- Divides the middle chamber of a diesel silencer from its outlet chamber, to break up the pulses.
- Datum: the silencer's axis, which lies level. The shell's bore is 177 mm, and the part is welded into it.
- Upstream, 180 mm away, stands a wall with one central hole of 56 mm.
- The exhaust pipe has a bore of 46.8 mm. The part must not throttle the gas more than that.
- Gas of up to 400 °C, with soot and some condensate. The shell's only weep hole, of 4 mm, is in the floor of the outlet chamber.
- Quantity: 1,500 a year.

Gas leaves the upstream wall as a central jet. If this wall had its hole in the middle too, the pulses would pass straight through.

So it has two holes of 42 mm, each 55 mm from the axis. They begin 34 mm out. The jet starts with a radius of 28 mm but widens by about 1 in 5, so after 180 mm its edge is some 64 mm out and reaches them. Its fast middle still strikes blank sheet and must turn, so the pulses are broken up, though not wholly stopped. Together they open 2,770 mm², against 1,720 in the pipe, so they don't throttle it. Outside them 12 mm of rim is left for the weld.

The disc is 176 mm across, laser-cut from 1.5 mm mild steel sheet. At the shell's full bore of 177 mm it would have no play and might not slide in. The smaller disc leaves a gap of 0.5 mm all round for the weld to bridge. Its holes lie level with the axis, so behind a plain rim condensate could stand 60 mm deep in the middle chamber, up to the hole in the upstream wall, until heat drives it off. Short or light runs don't drive it off, and it then rusts the silencer from inside. So the rim has a notch 10 mm wide and 5 mm high at its lowest point, through which the condensate runs on to the weep hole. The weld must leave it open. The notch adds only about 2% to the opening of the two holes, so little gas slips through it.

CAD program (OpenSCAD, mm):

```openscad
// Second baffle.

$fn = 256;

SHEET = 1.5;
SILENCER_D = 180;
PLAY = 0.5;  // all round, to slide into the shell; the weld bridges it
disc_r = SILENCER_D / 2 - SHEET - PLAY;

circle_d = 110;
count = 2;
d = 42;
notch = [10, 5];  // width and height of the drain, which the weld leaves open

eps = 0.01;

module baffle() {
    difference() {
        cylinder(h = SHEET, r = disc_r);
        for (i = [0 : count - 1])
            rotate([0, 0, i * 360 / count])
                translate([circle_d / 2, 0, -eps])
                    cylinder(h = SHEET + 2 * eps, d = d);
        // The drain: -y here is the lowest point once the disc stands upright.
        translate([-notch[0] / 2, -disc_r - eps, -eps])
            cube([notch[0], notch[1] + eps, SHEET + 2 * eps]);
    }
}

// The sheet lies in the XZ plane and its thickness goes toward -y.
rotate([90, 0, 0])
    baffle();
```
